Each note of a mechanical bird is passed on by this arm, from an upright arbor that rocks 3° to a small bell crank that moves beak and wings. With the arbor's axis as origin, x to the right and y to the rear, the arm sits on the arbor's top seat, 1.52 mm in diameter and 0.8 high, and must touch the crank's leg, a steel edge 0.8 mm thick whose left side stands at x 0.9, y −10.7, level with the middle of the seat, and push it 0.56 mm to the right against up to 0.8 N. Another lever sweeps past 0.3 mm below the seat; at 20 notes a song the contact must last 200,000 strokes, and 300 arms are made a year.

A flat arm does the job, because arbor seat and contact lie at one height. It is cut by laser from 0.8 mm C45 steel, the height of the seat, so nothing hangs down toward the lever below. Steel suits a tip that rubs on a steel edge for 200,000 strokes only if it is hard. The tip crosses the leg's round end, 0.4 mm in radius, almost in a point, where 0.8 N presses with about 2100 MPa; soft C45 yields there at about 600, so a soft tip would flatten and score and lose part of the stroke. The last 3 mm of the arm are therefore hardened to 50 to 55 HRC, which bears about 2400 there, then smoothed, and oiled when the arm is fitted; the hub stays soft for its press fit. The leg bears the same pressure, so the crank's designer is asked to have its last 1.5 mm hardened and smoothed likewise.

As it is pushed, the leg leans about 6° toward the tip's top edge, and a straight side would scrape it with that edge. So the tip's side is crowned by 0.05 mm, a radius of 1.6 mm from top to bottom, which keeps both edges clear of the leg.

The hole is reamed to 1.5 mm and grips the 1.52 seat, with 0.8 mm of metal round it. The tip is a 0.7 mm radius centred at x 0.2, y −10.7, so its side just meets the leg at x 0.9. At that reach 3° gives 10.7 × sin 3° = 0.56 mm.

On the way the arm bends 1 mm to the left and narrows from 2.4 to 1.2 mm, a little less than the tip, so that only the crown touches the leg. Near the hub, 0.8 N at 9 mm makes about 10 MPa, so it is strong enough, and the tip gives way by less than 0.01 mm, so it is stiff enough to pass on practically the whole stroke.

CAD program (OpenSCAD, mm):

```openscad
// Valve arm.

$fn = 96;

STAND_Y = -21;
LEVER_T = 0.8;
HIGH = 1.9;
VALVE_PIVOT = [-8, -8];
FLAP_X = -6.4;
TIP_R = 0.7;
TIP_CROWN = 0.05;  // the crown keeps the tip's edges off the leaning leg

FLAP_Y = STAND_Y + HIGH;
bore = 1.5;
tip = [FLAP_X - 1.4, FLAP_Y + LEVER_T / 2];
thickness = LEVER_T;
eps = 0.01;

module disc(at, r) {
    translate(at) circle(r);
}

// Joins round nodes [x, y, radius] by their tangents.
module web(nodes) {
    for (i = [0 : len(nodes) - 2])
        hull()
            for (n = [nodes[i], nodes[i + 1]])
                disc([n[0], n[1]], n[2]);
}

module arm() {
    difference() {
        linear_extrude(thickness)
            union() {
                disc(VALVE_PIVOT, bore / 2 + 0.8);
                web([
                    [VALVE_PIVOT[0], VALVE_PIVOT[1], 1.2],
                    [-9, -14.5, 0.9],
                    [tip[0], tip[1], TIP_R - 0.1]
                ]);
            }
        translate([VALVE_PIVOT[0], VALVE_PIVOT[1], -eps])
            cylinder(d = bore, h = thickness + 2 * eps);
    }
}

// The last 3 mm are hardened to 50 to 55 HRC and smoothed; the hub stays soft. Oil the tip when fitted.
module crown() {
    half = thickness / 2;
    arc_r = (half * half + TIP_CROWN * TIP_CROWN) / (2 * TIP_CROWN);
    steps = 16;
    rotate_extrude()
        polygon([
            [0, 0],
            for (i = [0 : steps])
                let (z = thickness * i / steps)
                [TIP_R - arc_r + sqrt(arc_r * arc_r - (z - half) * (z - half)), z],
            [0, thickness]
        ]);
}

// The pivot is the origin.
translate([-VALVE_PIVOT[0], -VALVE_PIVOT[1], 0])
    union() {
        arm();
        translate([tip[0], tip[1], 0]) crown();
    }
```
